Fingers could reach the steering gears of a mobile robot through the open gap between its body and the turning wheel cover. A guard is to close that gap.

- Datum: underside of the base plate, on the large gear's axis; x points to the pinion.
- Large gear: 123 mm over its teeth. Pinion: 33 mm, at x = 75. Both lie 3 to 15 mm below the plate.
- The wheel cover turns 17 mm below the plate, with the large gear, by up to 90 degrees each way. It is 134 mm wide, centred on the axis, and its upper edge is rounded by 24 mm.
- The plate has M4 threads at x = -73 and x = 101, on the line of the gears. On its outer side it ends 48 mm from the axis. The body's cover stands farther out, 70 mm from the axis on the right and 101 mm on the left, and is open below.
- The guard can be taken off from below before the wheel is fitted.
- Load: a knock from a hand or foot. Indoors, wiped clean.
- One design for left and right; 40 a year.

The guard has to follow two circles closely and cover the full depth of the teeth. At 40 a year a mould isn't worth its cost, so it is sintered in PA12 and painted.

Two rings merge into one wall, 3 mm thick. Their rooms are 127 and 37 mm wide, which leaves 2 mm round the teeth of each gear. They overlap where the gears mesh, so nothing stands between the teeth.

The wall is 15 mm deep. It ends level with the gears' undersides and 2 mm above the wheel cover's flat top, too small a gap for a finger.

The wall alone doesn't keep fingers out everywhere. That also takes a rim on the wheel cover and a roof on the guard:

- From below: at the wheel cover's sides the flat top ends 43 mm from the axis, and the cover itself 67 mm. With the wheel turned by 90 degrees, the pinion, which reaches 91.5 mm, lies open. No floor fits in the 2 mm under the gears, so the wheel cover's designer is asked for a flat round rim, level with the cover's top, 3 mm thick and 98 mm in radius. It stands 31 mm past the cover's sides, so its edge is to be rounded. The guard's wall reaches 96.5 mm, so the gap is then 2 mm at every angle. Without that rim the gears stay open from below, and the robot mustn't run.
- From above: the large gear stands out up to 13.5 mm past the plate, and without a roof a finger could come up inside the body's cover and over the guard's wall. The guard therefore has a roof, 1.5 mm thick and level with the top of its wall, over the large room from 40 mm off the axis outward. It reaches at least 8 mm under the plate and leaves 1.5 mm over the teeth; a push can bend it no farther than onto the gear's flat face. The pinion's room stays open at the top, where the plate covers it. The large gear can't pass the roof, but it is fitted from below together with the wheel: until then the guard still comes off downward, past the pinion.

A 3 mm ear at each end lies against the plate, with a 4.5 mm hole over the thread. Both ears lie on the line of the gears. The shape is therefore alike on either side of that line, and one piece serves left and right.

The part in build123d (millimetres):

```python
"""Gear guard. It stands round the steering gears, which lie in the gap between body and wheel cover."""

import math
from build123d import *

WALL = 3  # of the rings and the ears
CLEAR = {3: 3.4, 4: 4.5, 5: 5.5, 6: 6.6, 8: 9, 12: 13}
OUTRIGGER_Z = 200
STEER_MODULE = 1.5
STEER_TEETH = 80
STEER_PINION_TEETH = 20
STEER_GEAR_Z = 185
STEER_MOTOR_X = STEER_MODULE * (STEER_TEETH + STEER_PINION_TEETH) / 2
GUARD_SCREWS = [(-73, 0), (101, 0)]
ROOF_T, ROOF_BORE = 1.5, 80  # the roof over the large gear's teeth, which stand out past the plate
PLAN = Plane.XY
CUT = Mode.SUBTRACT


def rect(u0, u1, v0, v1, radius=0):
    return [(u0, v0, radius), (u1, v0, radius), (u1, v1, radius), (u0, v1, radius)]


def outline(corners, inset=0):
    """The face inside corners (u, v, radius), drawn in by inset: one number, or one for each side."""
    count = len(corners)
    insets = inset if isinstance(inset, list) else [inset] * count
    points = [Vector(c[0], c[1]) for c in corners]
    ways = [(points[(k + 1) % count] - points[k]).normalized() for k in range(count)]
    turns = [math.atan2(ways[k - 1].cross(ways[k]).Z, ways[k - 1].dot(ways[k])) for k in range(count)]
    points = [p + (ways[k] * insets[k - 1] - ways[k - 1] * insets[k]) / math.sin(turns[k]) for k, p in enumerate(points)]
    radii = [max(c[2] - math.copysign(1, turns[k]) * min(insets[k - 1], insets[k]), 0.8) if len(c) > 2 and c[2] else 0 for k, c in enumerate(corners)]
    legs = [r * math.tan(abs(t) / 2) for r, t in zip(radii, turns)]
    room = [min(1, 0.98 * (points[(k + 1) % count] - points[k]).length / max(legs[k] + legs[(k + 1) % count], 1e-9)) for k in range(count)]
    legs = [leg * min(room[k - 1], room[k]) for k, leg in enumerate(legs)]
    edges = []
    for k, p in enumerate(points):
        if legs[k]:
            edges.append(Edge.make_tangent_arc(p - ways[k - 1] * legs[k], ways[k - 1], p + ways[k] * legs[k]))
        edges.append(Edge.make_line(p + ways[k] * legs[k], points[(k + 1) % count] - ways[k] * legs[(k + 1) % count]))
    return Face(Wire(edges))


def prism(corners, plane, start, end, inset=0, mode=Mode.ADD):
    """Extrudes an outline, in the part that is being built, between two offsets of a plane."""
    return extrude(plane.offset(min(start, end)) * outline(corners, inset), amount=abs(end - start), dir=plane.z_dir, mode=mode)


def rod(place, d, start, end):
    return Solid.make_cylinder(d / 2, end - start, Plane(place * Pos(0, 0, start)))


def drill(seats, d, depth, above=0):
    add([rod(s, d, -depth, above) for s in seats], mode=CUT)


def bores(points, d, z=0, depth=200):
    """Holes along z, down from that height."""
    drill([Pos(u, v, z) for u, v in points], d, depth)


rooms = [((x, 0), STEER_MODULE * (count + 2) + 4) for x, count in ((0, STEER_TEETH), (STEER_MOTOR_X, STEER_PINION_TEETH))]
with BuildPart() as guard:
    for centre, d in rooms:
        add(rod(Pos(*centre), d + 2 * WALL, STEER_GEAR_Z - OUTRIGGER_Z, 0))
    prism(rect(GUARD_SCREWS[0][0] - 6, GUARD_SCREWS[1][0] + 6, -7, 7, 6), PLAN, -WALL, 0)
    for (centre, d), top in zip(rooms, (-ROOF_T, 0)):  # only the large room has a roof
        bores([centre], d, top)
    bores([rooms[0][0]], ROOF_BORE)
    bores(GUARD_SCREWS, CLEAR[4])

result = guard.part
```
